This cover guards the live contacts and lugs of one source in a 480 V transfer switch, seen with the cabinet's door open. The inside must stay visible. Both ends of the switch need one, 1,200 a year in all.

Measure across from the second pole's centreline, and outward from the switch's middle.
- It rests on two steel rails with M5 threads at -234 and +247 across, 192 and 422 outward.
- A terminal strip reaches in to -250; the base ends at +261.
- The middle covers end at 171 outward, the lugs at 454.
- Four barriers hang from it at ±47.5 and ±142.5.
- A sloped guard is cemented between the middle two. It runs from just under the cover at 249 outward, down and inward to 231, 28 below the cover, and keeps fingers from the blades.
- A handle's two legs, 21 to 31.5 each side of the centreline, swing through it as far as 216 outward.
- Two cam prongs, within 12 of the centreline, rise through it as far as 204.

Cable ends stay open. Arcs below call for a flame-retardant part.

At 1,200 a year a routed flat sheet avoids a large mould. The cover is 3 mm clear polycarbonate of grade V0, 503 x 287 mm. Being flat, it can be turned over to serve the opposite end, so one piece covers both sources.

It spans from -242 to +261 mm, clear of the terminal strip and flush with the base. It starts 2 mm from the middle covers and ends at 460 mm, 6 mm past the lugs.

The opening for the mechanism has two parts. As far as 206 mm it is 67.5 mm wide, so the cam prongs rise freely. Beyond that only two slots run on, to 248 mm. They are 15 mm wide and leave about 2 mm on each side of the handle's legs. The tongue between them covers the blades below. A finger still passes a 15 mm slot, so the cover needs the sloped guard beneath to bar its way to the blades.

Four 6.5 mm holes take the M5 screws, with play for the scatter of the bent rails. The barriers are cemented underneath, so one lift clears the lugs. The source's handle must stand open for this: when it is closed, its grip and the end of the motor's rod lie over the tongue and hold the cover down.

The part in build123d (millimetres):

```python
"""End cover. Slotted for a handle's legs. Turned over, it serves the other source."""

from build123d import *

HEIGHT = 1727
BASE_RIGHT = 261
COVER_T, COVER_LEFT, COVER_SEAM, COVER_END = 3, -242, 172, 460
COVER_BOLT_X = (-234, 247)
END_COVER_BOLT_Y = (192, 422)
COVER_SLOT_W, COVER_SLOT_END, COVER_TONGUE = 15, 248, 206  # the tongue between the slots stops short of the cams' prongs
LEG_IN, LEG_OUT = 21, 31.5


def outline(plane, points):
    """A polygon; a corner with a third number is rounded to that radius."""
    if sum(a[0] * b[1] - b[0] * a[1] for a, b in zip(points, points[1:] + points[:1])) < 0:
        points = points[::-1]
    with BuildSketch(plane) as shape:
        Polygon(*[p[:2] for p in points], align=None)
        for p in points:
            if len(p) == 3:
                fillet(shape.vertices().sort_by_distance((*p[:2], 0))[0], p[2])
    return shape.sketch


def circles(plane, centres, d=None):
    """Circles of diameter d, or each of the diameter that follows its centre."""
    with BuildSketch(plane) as shape:
        for centre in centres:
            with Locations(centre[:2]):
                Circle((d or centre[2]) / 2)
    return shape.sketch


THROUGH = dict(amount=HEIGHT, both=True, mode=Mode.SUBTRACT)

start, leg = COVER_SEAM + 1, (LEG_IN + LEG_OUT) / 2
with BuildPart() as cover:
    extrude(outline(Plane.XY, [(COVER_LEFT, start, 2), (BASE_RIGHT, start, 2), (BASE_RIGHT, COVER_END, 2), (COVER_LEFT, COVER_END, 2)]), COVER_T / 2, both=True)
    with BuildSketch():
        with Locations((-leg, start), (leg, start)):
            SlotOverall(2 * (COVER_SLOT_END - start), COVER_SLOT_W, rotation=90)
        Rectangle(2 * leg, 2 * COVER_TONGUE)
    extrude(**THROUGH)
    extrude(circles(Plane.XY, [(x, y) for x in COVER_BOLT_X for y in END_COVER_BOLT_Y], 6.5), **THROUGH)

result = cover.part
```
